The sliding door of a lathe runs at its rear on two flanged rollers, and this part must keep them from being lifted off their rail. Taking the rail's top and the upright web of the steel header behind it as datums, the rollers (30 mm tread, 38 mm flanges) lie between 33 and 53 mm before the web and their flanges rise to 34 mm; the door's hanger blocks begin at 53 mm and rise to 36 mm. Along the 1,428 mm rail the left roller starts 90 mm from the end, the other follows 600 mm behind it, and both travel 620 mm in oil mist, with 400 doors a year and no load except when somebody pushes the door upward.

The flanges hold the rail's sides by only (38 - 30) / 2 = 4 mm, so a lift of that much would free the door. A fixed angle above the rollers stops it after 1 mm: its underside lies 35 mm above the rail's top, and a lifted door still holds the rail by about 3 mm. A gap of 0.2 mm would be too small for bent sheet: a bend half a degree out lowers the free edge by 52 x tan 0.5° = 0.45 mm, and the flanges would then rub in normal running.

Its level leg is 52 mm deep and covers both flanges of each roller. It ends 1 mm short of the hanger blocks, because these stand 1 mm higher than its underside and would strike it. The other leg, 30 mm high, is turned upward, out of the rollers' way, and lies flat on the header's web for welding.

The angle is as long as the rail, 1,428 mm, so the rollers stay under it from 90 to 1,310 mm. The level leg stands out freely from the web, hence 3 mm sheet. DC01 is laser cut, bent once, welded to the header and only then powder coated.

The part in FreeCAD (millimetres):

```python
"""Door keeper. Keeps the rear rollers on their rail

Drawn where it sits in the machine, with y to the rear and z up: the header's web has its face at y = 775,
the rail's top is at z = 1630 and the rail's left end at x = 170.
"""

import math

import FreeCAD as App
import Part
from FreeCAD import Vector

LIP = 30  # height of the leg that is welded to the header's web
HEADER_Y = 775
HEADER_Z = 1620
DOOR_REAR = 696
ROLLER_D = 30
HANGER_DEPTH = 26
DOOR_RAIL = 10
DOOR_RAIL_LEFT = 170
DOOR_RAIL_LENGTH = 1428
ROLLER_SEAT_Y = DOOR_REAR + HANGER_DEPTH  # y of the hanger's face

t = 3  # every inside bend radius is one thickness
x = DOOR_RAIL_LEFT
y = ROLLER_SEAT_Y + 1
z = HEADER_Z + DOOR_RAIL + ROLLER_D + 5  # 1 above the rollers' flanges
bend_y, bend_z = HEADER_Y - 2 * t, z + 2 * t


def bend_point(radius, angle):
    """A point on the bend, in the section across x."""
    a = math.radians(angle)
    return Vector(x, bend_y + radius * math.cos(a), bend_z + radius * math.sin(a))


outer = [bend_point(2 * t, a) for a in (-90, -45, 0)]
inner = [bend_point(t, a) for a in (0, -45, -90)]
top_outer = Vector(x, HEADER_Y, z + LIP)
top_inner = Vector(x, HEADER_Y - t, z + LIP)
front_upper = Vector(x, y, z + t)
front_lower = Vector(x, y, z)

section = Part.Wire([
    Part.makeLine(front_lower, outer[0]),
    Part.Arc(*outer).toShape(),
    Part.makeLine(outer[2], top_outer),
    Part.makeLine(top_outer, top_inner),
    Part.makeLine(top_inner, inner[0]),
    Part.Arc(*inner).toShape(),
    Part.makeLine(inner[2], front_upper),
    Part.makeLine(front_upper, front_lower),
])
keeper = Part.Face(section).extrude(Vector(DOOR_RAIL_LENGTH, 0, 0))

result = keeper
Part.show(result)
```
